- Three of these hold a brake's magnet at the right distance from a fixed steel plate and guide the armature between them.
- Plate face: z = 0. The magnet's pole face must stand at z = 17.9.
- Plate: a 9.3 mm notch, 7.6 mm deep, open to its rim.
- Magnet: a 10 mm H7 hole, 6 mm deep from the pole face.
- An M6 screw runs through everything and clamps it.
- Armature: 10.3 mm notch. Its front face lies at z = 10 when new and z = 8.5 when worn. It slides, and pushes sideways with 95 N.
- With the magnet off the motor, armature and springs must stay on it.
- A disc turns 6.5 mm from the sleeve's axis.
- 9,000 a year.

One length matters most: from the plate to the bottom of the magnet's hole, 17.9 + 6 = 23.9 mm. The sleeve is turned from C45 bar and its collar is faced to that length, so the gap needs no adjusting.

The body is 10.03 mm, a press fit in the magnet. It slides in the armature's notch with about 0.3 mm of play. The bore is 6.4 mm for the screw.

A 12 mm collar cannot pass the 10.3 mm notch, so it keeps armature and springs on the magnet. It is 8 mm long and ends 0.5 mm short of the worn armature, so it never takes force off the brake. At 6 mm radius it clears the disc by 0.5 mm.

A 9 mm pilot, 4 mm long, enters the plate's notch and locates the magnet while the screws go in. Its chamfer leads it in.

CAD program (CadQuery, mm):

```python
"""Spacer sleeve. Pressed into the brake body, it sets the working gap; off the motor its collar keeps armature and springs captive"""

import cadquery as cq

POT_FLOOR_AT = 331
BRAKE_PLATE_T, DISC_T, BRAKE_GAP = 7.6, 10, 0.3
WEAR = 1.5  # free travel of the armature; from 1 of wear the coil no longer opens the brake, so a worn one stays shut
DISC_AT = POT_FLOOR_AT + BRAKE_PLATE_T
ARMATURE_AT = DISC_AT + DISC_T
POLE_AT = ARMATURE_AT + BRAKE_PLATE_T + BRAKE_GAP
SLEEVE_D = 10
SLEEVE_BORE = 6.4
SLEEVE_SEAT_L = 6
SLEEVE_PRESS = 0.03
SLEEVE_COLLAR_D, SLEEVE_COLLAR_L, SLEEVE_PILOT_D, SLEEVE_PILOT_L = 12, DISC_T - WEAR - 0.5, 9, 4
SLEEVE_L = POLE_AT + SLEEVE_SEAT_L - DISC_AT

pilot = (
    cq.Workplane("XY", origin=(0, 0, -SLEEVE_PILOT_L))
    .circle(SLEEVE_PILOT_D / 2)
    .extrude(SLEEVE_PILOT_L)
    .faces("<Z").edges().chamfer(0.7)
)
collar = (
    cq.Workplane("XY")
    .circle(SLEEVE_COLLAR_D / 2)
    .extrude(SLEEVE_COLLAR_L)
    .faces("<Z").edges().chamfer(0.2)
)
seat = (
    cq.Workplane("XY", origin=(0, 0, SLEEVE_COLLAR_L))
    .circle((SLEEVE_D + SLEEVE_PRESS) / 2)
    .extrude(SLEEVE_L - SLEEVE_COLLAR_L)
    .faces(">Z").edges().chamfer(0.3)
)

sleeve = (
    collar.union(pilot).union(seat)
    .faces(">Z").workplane(origin=(0, 0, 0))
    .hole(SLEEVE_BORE)
    .faces("<Z or >Z").edges(cq.selectors.RadiusNthSelector(0)).chamfer(0.2)
)

result = sleeve
```
